- Keeps a spray bar from wandering endways in its bearing block on a wash cart. One is needed on each side of one block per bar, and there are two bars.
- The bar is a stainless pipe, 33.7 mm outside. The block is plastic, 25 mm wide, with a bore of up to 34.3 mm.
- The front bar turns through 80 degrees in its block, so each side needs 0.3 mm of play.
- Measured from the block's face, the next piece on the pipe begins at 14.5 mm.
- Endways push: up to 100 N from hoses and jolts.
- Nothing rough may touch the plastic.
- Always wet, with detergent.
- Yearly number: 96.

A flat ring is enough, so I laser-cut it from 3 mm 304 sheet and tumble it to take off the burrs.

The bore is 34.1 mm, which slides along the 33.7 mm pipe and leaves a gap small enough to weld. The outside is 42 mm. Against the block's 34.3 mm bore that leaves a rubbing band nearly 4 mm wide, about 460 mm², so 100 N presses with only 0.2 MPa.

The ring is welded on the side away from the block, so the plastic meets a clean flat face and never the bead. With 0.3 mm of play it ends 3.3 mm from the block, which leaves 11 mm for the weld before the next piece.

The model, in OpenSCAD:

```openscad
// Thrust collar. Welded to the pipe on the side away from the block

$fn = 96;

SHEET = 3;
THRUST_D = 42;
LEVER_BORE = 34.1;
eps = 0.01;

difference() {
    cylinder(d = THRUST_D, h = SHEET);
    translate([0, 0, -eps])
        cylinder(d = LEVER_BORE, h = SHEET + 2 * eps);
}
```
